- Closes the wrist flap of a soft therapy glove: it is fixed to the inner face of the flap and grips the wrap's palm panel.
- The flap and the panel are both 2 mm neoprene with a loop face.
- The flap ends in a round tip. It is 42 mm wide at 12 mm from the tip and 53 mm wide at 25 mm.
- On the palm side of the wrist the panel curves across the hand to a radius of about 97 mm.
- A helper pulls the flap snug with about 20 N, along the flap and in shear.
- Opened and closed several times a day, next to skin, with sweat and wiping.
- It must not stiffen the cuff or scratch.
- 20,000 a year.

The panel already has a loop face, so the flap only needs hooks. I use nylon hook tape, 1 mm thick, cut on a steel-rule die and sewn on.

The patch is 36 mm across the flap and 26 mm along it, about 880 mm² with its corners rounded. The 20 N pull then makes 0.02 N/mm² in shear, a light load for hook and loop, and the patch still peels open easily from the tip.

The corners have 8 mm radii. They follow the round end of the flap, keep the hooks back from its edge and so from the skin, and leave no sharp corner to lift first.

The tape is cut flat and takes the wrist's 97 mm radius when worn. Over 26 mm that is less than 1 mm of bow, so it needs no forming.

The part in OpenSCAD (millimetres):

```openscad
// Wrist hook patch.

$fn = 96;

HOOK_T = 1;
WRIST_HOOK_L = 36;
WRIST_HOOK_W = 26;
WRIST_HOOK_CORNER = 8;
WRIST_HOOK_BEND_R = 97;

module rounded_rectangle(l, w, r) {
    offset(r = r)
        square([l - 2 * r, w - 2 * r], center = true);
}

module bend() {
    rotate([90, 0, 90])
        linear_extrude(height = 2 * WRIST_HOOK_L, center = true)
            translate([0, WRIST_HOOK_BEND_R])
                difference() {
                    circle(r = WRIST_HOOK_BEND_R + HOOK_T, $fn = 720);
                    circle(r = WRIST_HOOK_BEND_R, $fn = 720);
                }
}

intersection() {
    bend();
    linear_extrude(height = 2 * WRIST_HOOK_W, center = true)
        rounded_rectangle(WRIST_HOOK_L, WRIST_HOOK_W, WRIST_HOOK_CORNER);
}
```
